Close the open side of a fan wheel, so that air can't slip over its blades. The wheel is 80 mm across, of PA6-GF30, and runs at 25,000 rpm in damp air.

Let z = 0 be 4.5 mm from the wheel's disc, counting towards the inlet. Nine blades, 4.9 mm high and 1.1 mm thick at their ends, follow arcs through radius 15 mm at 0 degrees, 26.5 mm at -42 and 38.4 mm at -70, seen from the motor. They start outside a 26 mm inlet eye.

The fan's floor lies from z = 2.5 to 4.5 and has a hole of 29.4 mm for the inlet. As little air as possible should leak back through it.

The joint to the blades must hold at full speed without glue. The finished rotor is balanced by taking material off this part. We need 50,000 a year.

I want to weld this to the blades, so it is moulded in the same PA6-GF30. A rim at 105 m/s sees about 15 MPa, which that plastic bears.

The plate is 1.5 mm thick and 80 mm across. Once welded, it runs 1.3 mm clear of the fan's floor.

Nine grooves take the blades. The first 0.4 mm is 1.3 mm wide and locates them. Below it the groove narrows to 0.8 mm for another 0.3 mm, so the 1.1 mm blade ends melt their way in along both sides. This shear joint suits nylon better than a ridge, whose melt sets too early. Under the grooves 0.8 mm of plate remains.

Round the eye a collar 1.2 mm thick then reaches to z = 3.7, inside the floor's hole. Its gap of about 0.55 mm throttles the air that leaks back. The eye's inner edge is bevelled towards the blades, where the air turns.

Outside the blades about 1 mm of rim is left, to be trimmed for balance.

CAD program (CadQuery, mm):

```python
"""Impeller shroud. Its stepped grooves locate the blades and make a shear joint with them; its collar runs in the hole of the fan's floor. Its rim outside the blades is the stock for balancing.

Here z = 0 is the face of the wheel's disc and Z points to the motor: the brief's z = 0 is at -4.5, and its z counts downwards.
Drawn before welding, which brings the shroud 0.3 nearer to the disc.
"""

import math
import cadquery as cq

WELD_H = 0.3
WELD_SHEAR = 0.25
IMPELLER_D = 80
EYE_D = 26
BLADES = 9
BLADE_T = 1.3
BLADE_H = 4.5
BLADE_SINK = 0.4
DISC_T = 1.5


def polar(r, angle):
    return r * math.cos(math.radians(angle)), r * math.sin(math.radians(angle))


def blade(z, height, by=0):
    """Backward-curved blade for a counter-clockwise wheel."""
    spine = cq.Edge.makeThreePointArc(
        cq.Vector(*polar(EYE_D / 2 + 2, 0)),
        cq.Vector(*polar((EYE_D + IMPELLER_D) / 4, -42)),
        cq.Vector(*polar(IMPELLER_D / 2 - 1.6, -70)),
    )
    centre = spine.arcCenter()
    half = BLADE_T / 2 + by

    def side(t, distance):
        point = spine.positionAt(t)
        return point + (point - centre).normalized() * distance

    start = side(0, half)
    return (
        cq.Workplane("XY", origin=(0, 0, z))
        .moveTo(start.x, start.y)
        .threePointArc(side(0.5, half), side(1, half))
        .threePointArc(spine.positionAt(1) + spine.tangentAt(1) * half, side(1, -half))
        .threePointArc(side(0.5, -half), side(0, -half))
        .threePointArc(spine.positionAt(0) - spine.tangentAt(0) * half, start)
        .close()
        .extrude(height)
    )


r, top = EYE_D / 2, -BLADE_H
result = (
    cq.Workplane("XZ")
    .polyline([(r + 0.8, top), (IMPELLER_D / 2, top), (IMPELLER_D / 2, top - DISC_T), (r + 1.2, top - DISC_T), (r + 1.15, top - 4), (r - 0.05, top - 4), (r, top - 0.8)])
    .close()
    .revolve(360, (0, 0, 0), (0, 1, 0))
)

groove = blade(top, -BLADE_SINK).union(blade(top, -BLADE_SINK - WELD_H, -WELD_SHEAR))
for i in range(BLADES):
    result = result.cut(groove.rotate((0, 0, 0), (0, 0, 1), i * 360 / BLADES))
```
